- Couples a pneumatic piston rod to a plate that runs on its own guide. The two axes may lie up to 0.2 mm apart and must not bind.
- Rod: its end face is 3.56 mm across, with an M2.5 thread. The bush is clamped on it by an M2.5 screw with a 4.5 mm head, at 0.6 N m.
- Datum: the rod's end face, level with the plate's rear. The plate has a seat 6.2 mm across and 0.9 deep, then a 3.9 mm hole through a land 4.1 mm long, then a 5 mm counterbore for the screw head.
- Play along the rod: 0.1 mm.
- Thrust up to 30 N, both ways, greased.
- 50 a year.

The screw must clamp hard on the rod while the plate stays loose, so the bush carries the clamping force past the plate. Its tube is 4.2 mm long, 0.1 mm more than the land, and that is the end play. The tube is 3.5 mm across, 0.2 mm clear all round in its hole. A flange 5.5 mm across and 0.8 mm thick pushes the plate; the screw's head pulls it back.

The bore is 2.7 mm for the M2.5 screw, which leaves a wall of 0.4 mm and 3.9 mm² of section. At 0.6 N m the screw pulls about 0.6 / (0.2 × 0.0025) = 1200 N, so the tube sees 308 MPa. Soft stainless steel would yield, shorten and lock the plate. 42CrMo4, bought hardened and tempered to 30 HRC, shortens by only 0.006 mm, elastically. A thicker tube would need a larger hole, and the screw head would lose its hold on the plate.

The part in CadQuery (millimetres):

```python
"""Floating bush."""

import cadquery as cq

FLOAT_D, FLOAT_BORE, FLOAT_FLANGE_D, FLOAT_FLANGE_T = 3.5, 2.7, 5.5, 0.8
YOKE_SCREW_SEAT = 5

# From the flange's rear face, which lies on the rod.
result = (
    cq.Workplane("XY")
    .circle(FLOAT_FLANGE_D / 2)
    .extrude(FLOAT_FLANGE_T)
    .faces(">Z")
    .workplane()
    .circle(FLOAT_D / 2)
    .extrude(YOKE_SCREW_SEAT - FLOAT_FLANGE_T)
    .faces(">Z")
    .workplane()
    .hole(FLOAT_BORE)
)
```
